A thin bearing of 65 x 80 x 7 mm on a robot's tilting wrist must not creep off its journal. The journal is 65 mm across and ends level with the bearing in a flat face with four through holes for M4 screws on a circle of 57 mm; the bearing's inner ring is 69.8 mm across, its outer ring begins at 75.5 mm and stands still, and a gear of 48 mm turns on the same axis 6 mm above the face. A gear of 90 mm meshes with it at the same height, its centre 66 mm off the axis, and the screws pass beneath it as the wrist tilts. The bearing slides in its housing, so only its friction pushes along the axis; the place is greased, and 1,000 pieces are wanted a year.

Only a little axial friction has to be held, so a flat ring of 2 mm DC01 is enough. It is laser-cut and zinc-plated.

The outside is 69 mm. That covers the inner ring by 2 mm all round and stays 3.2 mm inside the standing outer ring, so nothing rubs. The bore is 46 mm, which puts the four 4.5 mm holes close to the middle of the ring's width and leaves the shaft's bearing open to the grease.

The holes lie on the given circle of 57 mm, so the screws that hold the journal can clamp the ring as well, and it needs none of its own. With low button heads of 2.2 mm the stack stands 4.2 mm above the face, 1.8 mm below the gears.

The model, in build123d:

```python
"""Bearing retainer."""

import math
from typing import NamedTuple
from build123d import *

X, Y, Z = Vector(1, 0, 0), Vector(0, 1, 0), Vector(0, 0, 1)


def facing(way, x=0, y=0, z=0):
    """The plane through a point that looks one way."""
    return Plane((x, y, z), Y if way.X else X, way)


def polar(radius, angle):
    return radius * math.cos(math.radians(angle)), radius * math.sin(math.radians(angle))


def circle(radius, count, start=0):
    return [polar(radius, start + 360 * k / count) for k in range(count)]


class Bolts(NamedTuple):
    """A bolted joint. Its face looks toward the heads, which bear one grip above it."""
    face: Plane
    spots: list
    m: int
    length: int
    grip: float
    through: float = 0  # thickness of the tapped wall, where the holes run through it

    @property
    def heads(self):
        return [self.face.location * Pos(x, y, self.grip) for x, y in self.spots]

    @property
    def thread(self):
        return self.through or math.ceil(self.length - self.grip + 1.5 * PITCH[self.m])

    @property
    def drilled(self):
        return self.through or self.thread + 2 * PITCH[self.m]

    def between(self, *angles):
        """More spots on its bolt circle."""
        return [polar(math.hypot(*self.spots[0]), angle) for angle in angles]

    def seen_from(self, place):
        return self._replace(face=Plane(place.location.inverse() * self.face.location))


class Seat(NamedTuple):
    """A stepped bore under a face: (diameter, depth), the widest first."""
    face: Plane
    steps: list

    @property
    def wall(self):
        """Its half section (radius, height), from the lead-in down."""
        tops = [LEAD_IN] + [depth for _, depth in self.steps]
        return [(self.steps[0][0] / 2 + LEAD_IN, 0)] + [(d / 2, -z) for (d, depth), top in zip(self.steps, tops) for z in (top, depth)]

    def seen_from(self, place):
        return self._replace(face=Plane(place.location.inverse() * self.face.location))


PITCH = {3: 0.5, 4: 0.7, 5: 0.8, 6: 1, 8: 1.25, 10: 1.5, 12: 1.75}  # ISO 261
CLEARANCE = {3: 3.4, 4: 4.5, 5: 5.5, 6: 6.6, 8: 9, 10: 11, 12: 13.5, 16: 18}  # ISO 273
LEAD_IN = 0.6
SHEET = 2
CHEEK_OUT = 57
CROSS_X = -132
CARTRIDGE_D = 48
CARTRIDGE_FLANGE = (66, 4)
CARTRIDGE_SEATS = [Seat(facing(side * Z, CROSS_X, z=side * CHEEK_OUT), [(CARTRIDGE_D, CHEEK_OUT + 1)]) for side in (1, -1)]
CARTRIDGE_BOLTS = [Bolts(seat.face, circle(28.5, 4, 45), 4, 12, CARTRIDGE_FLANGE[1]) for seat in CARTRIDGE_SEATS]
J5_OUTPUT_Z = 27
TILT_HALF = 44.5
TRUNNION_D = 34
TRUNNION_SEAT = Seat(facing(-Z, z=-TILT_HALF), [(TRUNNION_D, TILT_HALF + J5_OUTPUT_Z)])
TRUNNION_BOLTS = Bolts(TRUNNION_SEAT.face, CARTRIDGE_BOLTS[0].spots, 4, 30, 16.5 + SHEET)
RETAINER = (46, 69, SHEET)


def outline(points, plane=Plane.XY):
    """A sketch through corners (x, y) or (x, y, radius)."""
    with BuildSketch(plane) as sketch:
        with BuildLine():
            Polyline(*[p[:2] for p in points], close=True)
        make_face()
        for x, y, radius in (p for p in points if len(p) > 2):
            fillet(sketch.vertices().sort_by_distance((x, y, 0))[0], radius)
    return sketch.sketch


def turned(points, plane=Plane.XY, mode=Mode.ADD):
    """Revolves a half section (radius, height) about the plane's normal."""
    revolve(outline(points, Plane(plane.origin, plane.x_dir, -plane.y_dir)), Axis(plane.origin, plane.z_dir), mode=mode)


def band(inner, outer, low, high):
    return [(inner, low), (outer, low), (outer, high), (inner, high)]


def pierced(bolts):
    with Locations(*bolts.spots):
        Hole(CLEARANCE[bolts.m] / 2)


bore, outside, thickness = RETAINER
with BuildPart() as retainer:
    turned(band(bore / 2, outside / 2, 0, thickness))
    pierced(TRUNNION_BOLTS)

result = retainer.part
```
